This open-topped box holds a robot vacuum's dust bag and fine filter, and a cleaner lifts off its lid to change them. Datum: centre line (x left), mid-body (y rearward), floor; mm.

It stands on a shelf at z 306. Its neighbours are a side frame at x −166, another tub at x −21, a wall ahead at y −52 and one behind at y 182. Screw ends stand out from the frame to x −161, at y 171 and z 360 and 530, and at y −30, 64 and 158 and z 318. The lid, with a 2 mm gasket, sits on the rim at z 594, and its lip reaches 8 into the box. A rib under the lid reaches down to z 572, behind and beside the filter, whose top is at z 582.

Air enters from the front wall at x −140 and leaves there at x −56, both at z 535, through 26 mm ports. Foam rings 5 thick seal them against the wall ahead. A third such ring, on the wall behind at x −92.5 and z 535, holds the box against them. A pipe 26 × 2, welded into the port where the air enters, carries the bag's collar. The filter is 75 wide, x −112 to −37, and reaches back to y −16; it must stay over the outlet.

Suction reaches 8 kPa, where the blower's relief valve opens. Damp dust; 2,000 a year.

Suction is the main load: on a long side of 228 × 288 mm, 8 kPa makes about 525 N. A flat plastic wall would bow inward. I put three upright grooves in each long side, 12 mm deep, which stiffen it without thick plastic that would sink as it cools. The wall is 3.5 mm.

Grooves, floor and rim can all be drawn upward from one injection mould. PP is tough, light and indifferent to damp dust. The draft is only 0.7°, since every degree costs room at the floor.

The rim fills x −161 to −24 and y −49.2 to 179.2, which leaves 3 mm to the other tub and 5 mm to the side frame. The frame's screw ends come closer: at z 530 the wall has drawn in to x −160.2, so they clear it by only 0.8 mm. At port height the front wall stands 3.5 mm from the wall ahead, so the 5 mm rings are squeezed and seal. The ring behind, in a gap of 3.5 mm too, keeps the box from sliding back off them.

The two ports are bored at 26 mm after moulding. A low rib on the floor stands behind and beside the filter's foot, and the lid's rib does the same at its top; together they keep it over the outlet.

The part in FreeCAD (millimetres):

```python
"""Dust box."""

import math
import FreeCAD as App
import Part
from FreeCAD import Vector

SHEET = 2
SHELF_Z = 304  # underside of the shelf
SHELF_TOP = SHELF_Z + SHEET
TUB_Y, TUB_TOP, TUB_WALL, TUB_R, TUB_DRAFT = (-49.2, 179.2), 594, 3.5, 7.5, 0.7  # at 8 kPa the walls give 3.2 at most, and 0.7 at the ports
DUST_X = (-161, -24)
FLUTE, FLUTE_Y, FLUTE_TOP = (16, 8, 12), (8, 65, 122), 581  # against the vacuum: mouth, bottom, depth; places and ends in the long walls; the short walls have none
FILTER_X = (-112, -37)
FILTER_REAR = -16
PORT_Z = 535
PORT_D = 26
DUST_IN_X = -140
DUST_OUT_X = -56


def outline(corners, z, inset=0.0):
    """A polygon (x, y, radius) at height z that runs anticlockwise, with its corners rounded, moved inward by inset."""
    spots = [Vector(c[0], c[1], z) for c in corners]
    turns = []
    for k, here in enumerate(spots):
        come = (here - spots[k - 1]).normalize()
        go = (spots[(k + 1) % len(spots)] - here).normalize()
        angle = math.atan2(come.cross(go).z, come.dot(go))
        inward = Vector(-come.y - go.y, come.x + go.x, 0).normalize()
        tip = here + inward * (inset / math.cos(angle / 2))
        radius = max(corners[k][2] - math.copysign(1, angle) * inset, 0.4) if len(corners[k]) > 2 else 0
        run, sag = radius * abs(math.tan(angle / 2)), radius * (1 / math.cos(angle / 2) - 1)
        turns.append((tip - come * run, tip + inward * math.copysign(sag, angle), tip + go * run))
    edges = []
    for (start, middle, end), following in zip(turns, turns[1:] + turns[:1]):
        if (end - start).Length > 1e-6:
            edges.append(Part.Arc(start, middle, end).toShape())
        if (following[0] - end).Length > 1e-6:
            edges.append(Part.LineSegment(end, following[0]).toShape())
    return Part.Wire(edges)


def span(x0, x1, y0, y1, radius):
    return [(x0, y0, radius), (x1, y0, radius), (x1, y1, radius), (x0, y1, radius)]


def drafted(corners, z0, z1, draft, inset=0.0, at=None):
    """A prism from z0 to z1. It has the polygon's size at height at (z0 if left out) and narrows toward z1."""
    slope, at = math.tan(math.radians(draft)) * math.copysign(1, z1 - z0), z0 if at is None else at
    return Part.makeLoft([outline(corners, z, inset + (z - at) * slope) for z in (z0, z1)], True, True)


def tub(corners, z0, z1, inset, draft, edge):
    """A solid tub that has its plan at the rim, with a round edge at the floor."""
    body = drafted(corners, z1 + bool(inset), z0 + inset, draft, inset, at=z1)
    floor = [e for e in body.Edges if e.CenterOfMass.z < z0 + inset + 0.01]
    return body.makeFillet(edge - inset, floor)


def flutes(xs, inset=0.0):
    """The upright grooves that stiffen a tub's walls. Inset, they are the ribs that they make inside."""
    mouth, bottom, depth = FLUTE
    section = [(-6, -mouth / 2 - 2), (depth, -bottom / 2, 2), (depth, bottom / 2, 2), (-6, mouth / 2 + 2)]
    grooves = []
    for x, turn in zip(xs, (0, 180)):
        for y in FLUTE_Y:
            groove = drafted(section, SHELF_TOP - 1, FLUTE_TOP + inset, 0.6, -inset, at=FLUTE_TOP)
            groove.Placement = App.Placement(Vector(x, y, 0), App.Rotation(Vector(0, 0, 1), turn))
            grooves.append(groove)
    return grooves


def tub_body(xs, inset=0.0):
    body = tub(span(*xs, *TUB_Y, TUB_R), SHELF_TOP, TUB_TOP, inset, TUB_DRAFT, 7)
    return body.cut(flutes(xs, inset)).removeSplitter()


def filter_seat(root, tip):
    """A rib that stands behind the filter and beside it, and keeps it over its port."""
    (x0, x1), y, t = (FILTER_X[0] - 0.1, FILTER_X[1] - 6), FILTER_REAR + 0.1, 1.8
    return drafted([(x0 - t, y - 18), (x0, y - 18), (x0, y), (x1, y), (x1, y + t), (x0 - t, y + t)], root, tip, 0.6)


def tub_moulding(xs):
    box = tub_body(xs).cut(tub_body(xs, TUB_WALL)).removeSplitter()
    return box.fuse(filter_seat(SHELF_TOP + TUB_WALL, SHELF_TOP + 16)).removeSplitter()


def tub_ports(front):
    """The ports in a tub's front wall."""
    y = TUB_Y[0] + 8
    return [Part.makeCylinder(PORT_D / 2, y + 120, Vector(x, y, PORT_Z), Vector(0, -1, 0)) for x in front]


box = tub_moulding(DUST_X)
result = box.cut(tub_ports([DUST_IN_X, DUST_OUT_X])).removeSplitter()
Part.show(result)
```
